Front half of a carrier's body, 500 a year. Datum: floor, midway between the wheels; nose at y −550, width 860, corners R100.

- Ends at y −1. Bumper top z 41; lift plate comes down to z 243. A 2 mm lid lies on the roof.
- Wheels: 200 diameter, y 0, z 100, outer face at |x| 422; they rise and sink 10.5 on their rockers.
- Lift frame rises through the roof: |x| 240 at y −163, 105 at y −300. Finger gap 25.
- Scanner: 54 square, y −509, sees from z 168 to 207.
- M4 points: nose x ±300, z 140; sides y −155, z 86 and 147; under the deck at (±300, −528), (±75, −528), (±337, −418), z 160.
- Nose openings (x, z): panel 168 × 55 (−186, 101); stop 84 × 55 (241, 101); window 100 × 25 (109, 111); slot 66 × 12 (0, 61).
- Side openings (y, z): window (−254, 139); stop (−391, 122).
- Corner lights below z 65, from y −360 and |x| 330.
- Tools: low budget.

A shell 860 mm wide at 500 a year doesn't pay for an injection mould. I vacuum-form it from 6 mm ABS over one tool, and a router then trims every opening. With the end wall that is trimmed off, the sheet covers about 0.90 m² from a footprint of 0.47, so it thins 1.9 times, to about 3 mm on average.

The scanner sets the shape. Its view starts at 168 mm, so the nose deck lies at 163. The wheels reach 210 at the top of their travel, so the roof behind rises to 216, with its underside at 213. That also leaves 27 under the lowered plate, less 2 for the lid. The step between runs back at a slant on both sides, to keep the scanner's view wide.

Walls lean 1.5° and the step 20°, so the shell leaves its tool. Outer edges have 7 mm radii and the step's foot 8, which helps the sheet to stretch evenly.

The roof is cut 25 mm or more clear of the lift frame. Wheel arches have a 107 mm radius, 7 more than the wheel. A wheel that rises its full 10.5 stands 3.5 higher than the arch, but the tyre's rounded shoulder passes 1.4 inside the wall there. Twelve 5 mm holes take the M4 screws with some play, since formed sheet varies.

The part in CadQuery (millimetres):

```python
"""Front cover."""

import math
import cadquery as cq

WIDTH, LENGTH, CORNER = 860, 1100, 100
SKIRT_Z, DECK_Z, TOP_Z = 42, 163, 216  # lower edge of the covers, low decks, raised deck
WALL, SEAM = 3, 2
DRAFT = 1.5  # the walls lean in so that they leave the forming tool
LEAN = math.tan(math.radians(DRAFT))
EDGE_R, FOOT_R, NOSE_R, RISER_SLOPE = 7, 8, 30, 20
NOSE = [(480, -110), (72, -437)]  # foot of the raised deck's front wall
OPENING = [(110, -326), (265, -184), (265, 184), (135, 240)]  # right half of the way for the lift frame, with a finger gap of 25 to ISO 13854
ARCH_R = 107
WINDOW, SLOT, PANEL, RECESS = (100, 25), (66, 12), (168, 55), (84, 55)
WINDOW_R = 3
SIDE_WINDOW_U, SIDE_WINDOW_Z = 254, 139
SIDE_SCREW_U, SIDE_SCREW_Z = 155, (86, 147)
NOTCH_W, NOTCH_Z = 14, 60
FACE_Z, PANEL_U, STOP_U = 101, -186, 241
FRONT_WINDOW, SLOT_Z = (109, 111), 61
SIDE_STOP_U, SIDE_STOP_Z = 391, 122
BRACKET_X, BRACKET_Y, BRACKET_SCREW_Z = 300, 528, 140
DECK_POSTS = [(s * x, y) for x, y in ((75, -528), (337, -418)) for s in (-1, 1)]
SCANNER_Y = -509
SCANNER_W = 54
LIGHT_START = 360
LIGHT_H = 22
LIGHT_SHELF = 2.5
GROUND = 25
BASE_T = 5
FLOOR = GROUND + BASE_T
SHEET_T = 2
WHEEL_D = 200
AXLE_Z = WHEEL_D / 2


def both_sides(half):
    """A whole outline from its right half."""
    return [*half, *((-x, y) for x, y in reversed(half))]


def rounded(width, height, r):
    """A rectangle with rounded corners."""
    return cq.Sketch().rect(width, height).vertices().fillet(r)


LIGHT_Z = FLOOR + SHEET_T + 20 + LIGHT_SHELF / 2
CORNER_AT = (WIDTH / 2 - CORNER, LENGTH / 2 - CORNER)


def skin(wall=0, bottom=SKIRT_Z):
    """The body's outside, with the low deck in front; with wall, the room inside it."""
    inset = wall + LEAN * (bottom - SKIRT_Z)
    deck_z, top_z = DECK_Z - wall, TOP_Z - wall
    body = (
        cq.Workplane("XY", origin=(0, 0, bottom))
        .placeSketch(rounded(WIDTH - 2 * inset, LENGTH - 2 * inset, CORNER - inset))
        .extrude(top_z - bottom, taper=DRAFT)
    )

    # the low deck
    deck = cq.Workplane("XY", origin=(0, 0, deck_z)).polyline(both_sides([(NOSE[0][0], -LENGTH), *NOSE])).close()
    if wall:
        deck = deck.offset2D(wall * math.tan(math.radians(45 - RISER_SLOPE / 2)), "intersection")
    body = body.cut(deck.extrude(TOP_Z - DECK_Z + 10, taper=-RISER_SLOPE))

    def inboard(edge):
        """Away from the outer walls."""
        c = edge.Center()
        return abs(c.x) < WIDTH / 3 and c.y > 50 - LENGTH / 2

    # upright corners of the riser, then its foot, then the outer edges and the rim of the raised deck
    body = body.edges().filter(
        lambda e: e.Center().z > DECK_Z and abs(e.Center().x) < WIDTH / 3 and e.BoundingBox().zlen > 40
    ).fillet(NOSE_R - wall)
    body = body.edges().filter(
        lambda e: abs(e.Center().z - deck_z) < 0.01 and inboard(e)
    ).fillet(FOOT_R + wall)
    return body.edges().filter(
        lambda e: e.Center().z > deck_z - 1 and (e.Center().z > top_z - 0.01 or not inboard(e))
    ).fillet(EDGE_R - wall)


COVER_HOLE, LIGHT_GAP, SCANNER_GAP, TRIM_DEPTH = 5, 0.75, 1.5, 12
LIGHT_TOP = LIGHT_Z + LIGHT_H / 2 + LIGHT_GAP

# shell, up to the seam with the rear cover
shell = skin().cut(skin(WALL, SKIRT_Z - 5))
shell = shell.cut(
    cq.Workplane("XY", origin=(0, -SEAM / 2, 0)).box(2 * WIDTH, LENGTH, 3 * TOP_Z, centered=(True, False, True))
)

# way for the lift frame
opening = both_sides(OPENING)
shell = shell.cut(
    cq.Workplane("XY", origin=(0, 0, TOP_Z - 10))
    .placeSketch(cq.Sketch().polygon([*opening, opening[0]]).vertices().fillet(15))
    .extrude(20)
)

# windows in the front
for u, z, (w, h), r in (
    (PANEL_U, FACE_Z, PANEL, WINDOW_R),
    (STOP_U, FACE_Z, RECESS, WINDOW_R),
    (*FRONT_WINDOW, WINDOW, WINDOW_R),
    (0, SLOT_Z, SLOT, 5),
):
    shell = shell.cut(
        cq.Workplane("XZ", origin=(u, -LENGTH / 2, z)).placeSketch(rounded(w, h, r)).extrude(-TRIM_DEPTH)
    )

# windows in both sides
for u, z, (w, h) in ((SIDE_WINDOW_U, SIDE_WINDOW_Z, WINDOW), (SIDE_STOP_U, SIDE_STOP_Z, RECESS)):
    shell = shell.cut(
        cq.Workplane("YZ", origin=(0, -u, z)).placeSketch(rounded(w, h, WINDOW_R)).extrude(WIDTH, both=True)
    )

# screw holes, square to the leaning walls
lean_in = (BRACKET_SCREW_Z - SKIRT_Z) * LEAN
screws = [((s * BRACKET_X, lean_in - LENGTH / 2, BRACKET_SCREW_Z), (0, -1, LEAN)) for s in (-1, 1)]
screws += [
    ((s * (WIDTH / 2 - (z - SKIRT_Z) * LEAN), -SIDE_SCREW_U, z), (s, 0, LEAN))
    for s in (-1, 1)
    for z in SIDE_SCREW_Z
]
for at, normal in screws:
    shell = shell.cut(
        cq.Workplane(cq.Plane(origin=at, normal=normal)).circle(COVER_HOLE / 2).extrude(1.5 * WALL, both=True)
    )

# wheel arch, and the notch beside it
shell = shell.cut(
    cq.Workplane("YZ").slot2D(2 * AXLE_Z + 2 * ARCH_R, 2 * ARCH_R, 90).extrude(WIDTH, both=True)
)
shell = shell.cut(
    cq.Workplane("YZ", origin=(0, -SIDE_SCREW_U, SKIRT_Z))
    .slot2D(2 * (NOTCH_Z - SKIRT_Z), NOTCH_W, 90)
    .extrude(WIDTH, both=True)
)

# corner lights
shell = shell.cut(
    cq.Workplane("XY")
    .pushPoints([(s * (CORNER_AT[0] - LIGHT_GAP + CORNER), -(LIGHT_START - LIGHT_GAP + CORNER)) for s in (-1, 1)])
    .rect(2 * CORNER, 2 * CORNER)
    .extrude(LIGHT_TOP)
)

# screw holes and scanner opening in the deck
deck = cq.Workplane("XY", origin=(0, 0, DECK_Z))
shell = shell.cut(
    deck.pushPoints([(s * BRACKET_X, -BRACKET_Y) for s in (-1, 1)] + DECK_POSTS)
    .circle(COVER_HOLE / 2)
    .extrude(5, both=True)
)
shell = shell.cut(
    cq.Workplane("XY", origin=(0, SCANNER_Y, DECK_Z))
    .placeSketch(rounded(SCANNER_W + 2 * SCANNER_GAP, SCANNER_W + 2 * SCANNER_GAP, 5))
    .extrude(5, both=True)
)

result = shell
```
